- Two of these hold a small roof above the upper end of a lifting screw, out of doors.
- Datum: top of the screw's bearing block, on the screw's axis; mm.
- A retainer plate, 3 thick, lies on the block. The roof's underside is at 32.
- The posts stand at x = ±17.5, 8 behind the axis. An M5 screw runs down through roof, post and plate into the block, and clamps the stack with about 5 kN.
- On the axis, a slotted nut 18 across needs free space round it.
- The roof's tongue comes down 8.5 from each post's centre.
- 120 a year.

The post is a spacer in a clamped stack, so its length is the one exact size: 32 − 3 = 29 mm. It is parted off from aluminium bar and then faced to length, so that both posts match and the roof sits flat.

I choose 10 mm diameter with a 5.5 mm bore. That stays 3.5 mm off the tongue and leaves 5 mm beside the slotted nut. The smallest bearing area is at the ends, where a 0.3 mm chamfer leaves a ring of 9.4 over 5.5 mm, or 46 mm². Under 5 kN it sees about 110 MPa, which 6061-T6 carries with a factor of two. The through screw does the holding, so the post needs no thread of its own. Bare aluminium stands up to the weather here.

CAD program (OpenSCAD, mm):

```openscad
// Guard post, about its own axis; z = 0 is its foot, on the retainer plate.
// BLOCK_Z and GUARD_Z are heights above the wheels' axles.

$fn = 96;

CLEARANCE = 5.5;  // M5, ISO 273, medium
BLOCK_Z = [48, 76];
RETAINER_T = 3;
GUARD_POST_D = 10;
GUARD_Z = 108;

length = GUARD_Z - BLOCK_Z[1] - RETAINER_T;
edge = 0.3;
eps = 0.01;

// A round piece about z; outer corners are chamfered.
module turned(d, length, edge) {
    r = d / 2;
    rotate_extrude()
        polygon([
            [0, 0],
            [r - edge, 0],
            [r, edge],
            [r, length - edge],
            [r - edge, length],
            [0, length]
        ]);
}

module guard_post() {
    difference() {
        turned(GUARD_POST_D, length, edge);
        translate([0, 0, -eps])
            cylinder(d = CLEARANCE, h = length + 2 * eps);
    }
}

guard_post();
```
